This wall holds the work spindle of a pipe welding machine. Datum: the spindle axis and the wall's front face.

It stands on a base plate 509 mm below the axis. A 6 mm sheet casing, bent to 8 mm inside radius, butts against its back. The casing's outside is 250 mm from the axis at the sides up to 5 mm below it, then slopes in to a flat top, 240 wide and 125 above.

The spindle's sleeve, turned to 169.85 mm, passes through. Its flange plate lies on your front, with four M12 screws at ±95 across, 100 up and 150 down, reaching 16 mm in. The gearbox plate goes behind: M8 screws at -78 and +112 across, 150 and 258 down, reaching 8 mm in. Two cable clips take M5 on the front, 200 across, 236.5 and 286.5 down.

The work loads the spindle with 2,500 N, 190 mm ahead of you; the belt pulls 2.2 kN. Twelve a year.

Bore and front face decide whether the spindle points along the bed, and welding would spoil both. So the blank is laser-cut from S235 and welded in; then the front is faced square to the base and the 170 mm bore is cut at centre height. The bore gives the sleeve 0.15 mm of play, with a 1 mm lead-in.

The work's load tips the flange plate with 2,500 N × 190 mm = 475 N m. Over the 250 mm between screw rows that is 1.9 kN on two M12 screws.

The wall is 18 mm thick. That takes the M12 screws' full 16 mm of thread. The gearbox's M8 holes stay blind from behind, about 14.5 mm deep with the drill's point, so the front face isn't broken. The outer corners have a 14 mm radius, the casing's 8 mm plus its 6 mm sheet, so wall and casing run flush.

The model, in CadQuery:

```python
"""Headstock wall."""

import math
import cadquery as cq

PITCH = {8: 1.25}  # ISO metric coarse
AXIS_Z = 1200
BED_TOP = 600
HS_HALF = 250
HS_TOP = 125
HS_SHOULDER = -5
HS_CROWN = 120
HS_WALL = 18
SHELL_T = 6
SHELL_R = 8
HS_BASE_T = 18
STOOL_H = 73
HS_FLOOR = BED_TOP + STOOL_H + HS_BASE_T - AXIS_Z
PLATE_BOLTS = [(y, z) for y in (-95, 95) for z in (100, -150)]
SLEEVE_D = 170
BELT_CENTRES = 204
CLIPS = [(200, z) for z in (-250, -300)]  # the return cables' P-clips
CLIP_BOLTS = [(y, z + 13.5) for y, z in CLIPS]
DRIVE_PLATE_T = 12
DRIVE_BOLTS = [(y, z) for y in (-78, 112) for z in (-BELT_CENTRES - 54, -BELT_CENTRES + 54)]


def thread_depth(d, length, grip):
    return math.ceil(length - grip + 1.5 * PITCH[d])


def tapped_hole(d, depth):
    """A blind thread from the wall's back, with the tap drill two pitches deeper, and the drill's point."""
    drill = d - PITCH[d]
    thread_end = -HS_WALL + depth
    drill_end = thread_end + 2 * PITCH[d]
    return (
        cq.Workplane("XY")
        .polyline([
            (-HS_WALL, 0),
            (-HS_WALL, d / 2),
            (thread_end, d / 2),
            (thread_end, drill / 2),
            (drill_end, drill / 2),
            (drill_end + 0.3 * drill, 0),
        ])
        .close()
        .revolve(360, (0, 0, 0), (1, 0, 0))
    )


# The outside of the headstock, seen along the spindle.
HS_LINE = [
    (HS_HALF, HS_FLOOR),
    (HS_HALF, HS_SHOULDER),
    (HS_CROWN, HS_TOP),
    (-HS_CROWN, HS_TOP),
    (-HS_HALF, HS_SHOULDER),
    (-HS_HALF, HS_FLOOR),
]

wall = (
    cq.Workplane("YZ")
    .polyline(HS_LINE)
    .close()
    .extrude(-HS_WALL)
    .edges("|X and (not <Z)")
    .fillet(SHELL_R + SHELL_T)
    .faces(">X")
    .workplane(origin=(0, 0, 0))
    .hole(SLEEVE_D)  # the sleeve's pilot
    .faces(">X")
    .edges("%CIRCLE")
    .edges(cq.selectors.RadiusNthSelector(-1))
    .chamfer(1)
    .faces(">X")
    .workplane(origin=(0, 0, 0))
    .pushPoints(PLATE_BOLTS)
    .hole(12)
    .faces(">X")
    .workplane(origin=(0, 0, 0))
    .pushPoints(CLIP_BOLTS)
    .hole(5)
)

drive_hole = tapped_hole(8, thread_depth(8, 20, DRIVE_PLATE_T))
for y, z in DRIVE_BOLTS:
    wall = wall.cut(drive_hole.translate((0, y, z)))

result = wall
```
